Under each funnel of a vacuum filtration manifold, a see-through holder carries a 47 mm membrane, 0.15 mm thick, and leads the filtrate down through a rubber stopper. Heights count from the membrane's underside: a support plate 40.4 mm across and 2 mm thick lies flush below it; the funnel seals on the membrane along a 42.6 mm circle, lands at +0.8 mm and surrounds the holder with a 54.6 mm bore; a clamp fork with a 47 mm gap slides in from the side and presses up with 57 N at −14.4 mm; and the stopper, bored 15 mm and 25 mm tall, has its top at −75 mm with about 12 mm free beneath it. Forceps must get under the membrane, 85 kPa of vacuum acts inside, cleaning is by detergent, ethanol and unclamped steaming at 121 °C, and 4,500 are needed yearly.

Polysulfone is clear and stands the steam, and 4,500 a year pays for an injection mould.

**Top.** The membrane lies in a 47.6 mm seat, 0.8 mm deep, with a bevelled edge to guide it in. Inside that, a 40.8 mm recess with a narrow ledge holds the support plate level with the seat. The rim around the seat is the funnel's stop. A 10 mm wide notch starts 22.5 mm from the axis, so it bares 1 mm of the membrane's edge and stays outside the seal.

**Skirt.** The rim is 54 mm across and turns down to −14.4 mm, where the fork bears. The bowl within is about 45 mm across and passes the fork's gap. Made solid, bowl and skirt would be some 7.5 mm thick and would sink in moulding, so a groove from below parts them.

**Stem.** It tapers from 15.5 to 14.9 mm, so it enters the 15 mm bore easily and ends tight. A 16.8 mm shoulder stops it on the stopper, and its tip stands 4 mm below the rubber, so filtrate drips clear.

CAD program (CadQuery, mm):

```python
"""Base."""

import cadquery as cq

STOP_H = 2
VALVE_Z = 62
BODY_H = 26
CUP_Z = VALVE_Z + BODY_H / 2 + STOP_H
CUP_H = 82
STOPPER_H = 25
STOPPER_PROUD = 7
STOPPER_Z = CUP_Z + CUP_H + STOPPER_PROUD - STOPPER_H
SEAT_Z, WALL = 241, 2.2
FILTER_SEAT_D = 47.6
DECK = 0.8
SEAT_LEAD = 0.5
SUPPORT_D = 40.4
SUPPORT_T = 2
SUPPORT_PLAY = 0.2
NOTCH_W, NOTCH_R, NOTCH_DEPTH = 10, 22.5, 0.8  # lets forceps under the membrane's edge, outside the seal
SKIRT_D, SKIRT_END, BOWL_D, BOWL_END = 54, -14.4, 45, -25.5
STEM_TOP, STEM_D, STEM_STOP_D, STEM_STOP = -37, 18, 16.8, STOPPER_Z + STOPPER_H - SEAT_Z
STEM_FIT, STEM_TIP, STEM_END, STEM_WALL = 15.5, 14.9, -104, 2.8  # in the stopper, under the shoulder that lands on it


def outline(points):
    """A closed sketch through the corners; a third number rounds a corner."""
    corners = [p[:2] for p in points]
    sketch = cq.Sketch().polygon(corners + corners[:1])
    for a, b, radius in (p for p in points if len(p) == 3):
        sketch = sketch.reset().vertices(cq.selectors.NearestToPointSelector((a, b, 0))).fillet(radius)
    return sketch.reset()


skirt, bowl, recess = SKIRT_D / 2, BOWL_D / 2, SUPPORT_D / 2 + SUPPORT_PLAY
profile = outline([
    (STEM_TIP / 2 - STEM_WALL, STEM_END), (STEM_TIP / 2, STEM_END, 0.8), (STEM_FIT / 2, STEM_STOP, 0.3), (STEM_STOP_D / 2, STEM_STOP),
    (STEM_D / 2, STEM_TOP, 3), (bowl, BOWL_END, 6), (bowl + 0.35, -2.2, 0.6),
    (skirt - WALL - 0.1, -2.2, 0.6), (skirt - WALL + 0.1, SKIRT_END), (skirt - 0.2, SKIRT_END, 0.9), (skirt, DECK),
    (FILTER_SEAT_D / 2 + SEAT_LEAD, DECK), (FILTER_SEAT_D / 2, DECK - SEAT_LEAD), (FILTER_SEAT_D / 2, 0), (recess + 0.05, 0), (recess, -SUPPORT_T), (recess - 0.9, -SUPPORT_T),
    (recess - 1.1, BOWL_END + 1.5, 3), (STEM_D / 2 - STEM_WALL, STEM_TOP + 1.5, 6)])

notch = (
    cq.Workplane("XY")
    .box(NOTCH_W, NOTCH_W, 2 * DECK, centered=(True, False, False))
    .translate((0, -NOTCH_R - NOTCH_W, -NOTCH_DEPTH))
)

base = cq.Workplane("XZ").placeSketch(profile).revolve(360, (0, 0, 0), (0, 1, 0)).cut(notch)

result = base
```
